The tank of our spraying drone empties through a cap at its lowest point. People unscrew it by hand to clean the filter, so it must grip well when wet. It goes up onto a plastic neck 44 mm across, with an outside thread ridge 2.2 mm high, 3 mm wide at its foot with 15 degree flanks, 6 mm pitch and one and a half turns, which runs from 12 mm to 3 mm from the neck's end. A gasket 1.5 mm thick is squeezed to 1.2 mm between neck and cap, and the filter's rim, 38 mm across and 1 mm thick, lies inside it. From below, a bought hose elbow with a G1/4 stud, 6 mm long, and a 20 mm hexagon screws into the middle and seals with a ring under the hexagon. Pressure is just the liquid's head, but the hose tugs. The mix is mild pesticide. 300 a year, and our moulds have no unscrewing cores.

Polypropylene bears the chemicals and moulds cheaply. The inside thread is the difficulty: without an unscrewing core it can't be moulded. So the cap is moulded plain, with 1 degree of draft, and the thread is chased on the lathe. The bore is drawn straight, as finished: the mould must leave it tapering to 44.2 mm at the floor, and the lathe turns it out to size before the thread.

The bore is 44.8 mm, 0.4 mm clear of the neck all round, and the ridge engages 1.8 mm deep. The thread runs out into a relief and is chamfered at both ends, so no thin feather of plastic is left to break off into the pump.

In the middle a boss 20 mm across is 6 mm thick. That gives the G1/4 thread four and a half turns and the elbow's ring a flat face. Round it the floor is cored to 3 mm, which avoids sink marks.

Outside, 56 mm across and 24 mm high, ten flutes give wet fingers a hold. They leave about 1.5 mm of wall over the relief.

CAD program (CadQuery, mm):

```python
"""Sump cap."""

from math import copysign, radians, tan
import cadquery as cq

SUMP_D = 44
NECK_PITCH = 6
NECK_FROM = -12
RIDGE_H = 2.2
RIDGE_W = 3
RIDGE_FLANK = 15
RIDGE_PLAY, CAP_GROOVE_W, CAP_RELIEF = (0.4, 0.05), 2.4, (-1.5, -5.5)  # play across and along
RUN_OUT = 30  # the chamfer at the ends of an inside thread, from the face, so that its last turn ends blunt
CAP_DRAFT = 1
SUMP_CAP_D, SUMP_CAP_H, SUMP_CAP_T, SUMP_FLUTES, GASKET_T = 56, 24, 6, 10, 1.5
SQUEEZED = 0.8 * GASKET_T
PORT_D = 13.16


def turned(points):
    """A body of revolution from (radius, place along the axis) points."""
    return cq.Workplane("XZ").polyline(points).close().revolve(360, (0, 0, 0), (0, 1, 0))


def thread_form(root, crest, crest_w, start, turns, pitch=NECK_PITCH):
    """Turns of a trapezoidal ridge or groove about z, from the radius root to its narrow end at crest."""
    half = crest_w / 2 + abs(crest - root) * tan(radians(RIDGE_FLANK))
    path = cq.Wire.makeHelix(pitch, turns * pitch, crest, center=cq.Vector(0, 0, start))
    return (
        cq.Workplane("XZ")
        .polyline([(root, start - half), (crest, start - crest_w / 2), (crest, start + crest_w / 2), (root, start + half)])
        .close()
        .sweep(cq.Workplane(obj=path), isFrenet=True)
    )


def run_out(bore, r):
    """How long the chamfer is that takes an inside thread from its bore's radius out to r."""
    return (r - bore) * tan(radians(RUN_OUT))


def thread_relief(bore, r, span):
    """The groove that an inside thread runs into, about z; its flank at the span's second end is chamfered."""
    far, near = span
    crest = near + copysign(run_out(bore, r), near - far)
    return turned([(0, far), (r, far), (r, near), (bore, crest), (0, crest)])


CREST_W = RIDGE_W - 2 * RIDGE_H * tan(radians(RIDGE_FLANK))
CAP_GROOVE_Z = NECK_FROM - SQUEEZED + (CAP_GROOVE_W - CREST_W) / 2 + RIDGE_PLAY[0] * tan(radians(RIDGE_FLANK)) - RIDGE_PLAY[1]


def cap_radii(neck):
    """A cap's bore, its groove and the groove's relief; the threads overlap by 1.8."""
    bore = neck / 2 + RIDGE_PLAY[0]
    return bore, bore + RIDGE_H, bore + RIDGE_H + 0.1


def cap_thread(neck, depth):
    """What is chased out of a cap that opens downward; the moulds have no unscrewing core"""
    bore, groove, relief = cap_radii(neck)
    lead = run_out(bore, relief) - depth
    return [turned([(0, -depth), (relief, -depth), (bore, lead), (0, lead)]), thread_relief(bore, relief, CAP_RELIEF),
            *(thread_form(bore - 0.5, groove, CAP_GROOVE_W, CAP_GROOVE_Z + n * NECK_PITCH, 1) for n in (-2, -1, 0)),
            thread_form(bore - 0.5, groove, CAP_GROOVE_W, CAP_GROOVE_Z + NECK_PITCH, 0.5)]


def plain_sump_cap():
    """Its inside lies on z = 0, and it opens upward; the underside is cored out round the elbow's boss."""
    r, low, bore = SUMP_CAP_D / 2, SUMP_CAP_D / 2 - SUMP_CAP_H * tan(radians(CAP_DRAFT)), cap_radii(SUMP_D)[0]
    cap = turned([(PORT_D / 2, 0), (PORT_D / 2, -SUMP_CAP_T), (10, -SUMP_CAP_T), (10.2, -3), (low - 2.9, -3),
                  (low - 2.7, -SUMP_CAP_T), (low - 0.6, -SUMP_CAP_T), (low, 0.6 - SUMP_CAP_T),
                  (r, SUMP_CAP_H - SUMP_CAP_T), (bore, SUMP_CAP_H - SUMP_CAP_T), (bore, 0)])
    flute = (
        cq.Workplane("XY")
        .cylinder(3 * SUMP_CAP_H, 5)
        .rotate((0, 0, 0), (0, 1, 0), CAP_DRAFT)
        .translate((low + 3.6, 0, 0))
    )
    for i in range(SUMP_FLUTES):
        cap = cap.cut(flute.rotate((0, 0, 0), (0, 0, 1), i * 360 / SUMP_FLUTES))
    return cap


cap = plain_sump_cap()
for cut in cap_thread(SUMP_D, SUMP_CAP_H - SUMP_CAP_T):
    cap = cap.cut(cut.rotate((0, 0, 0), (1, 0, 0), 180))

result = cap
```
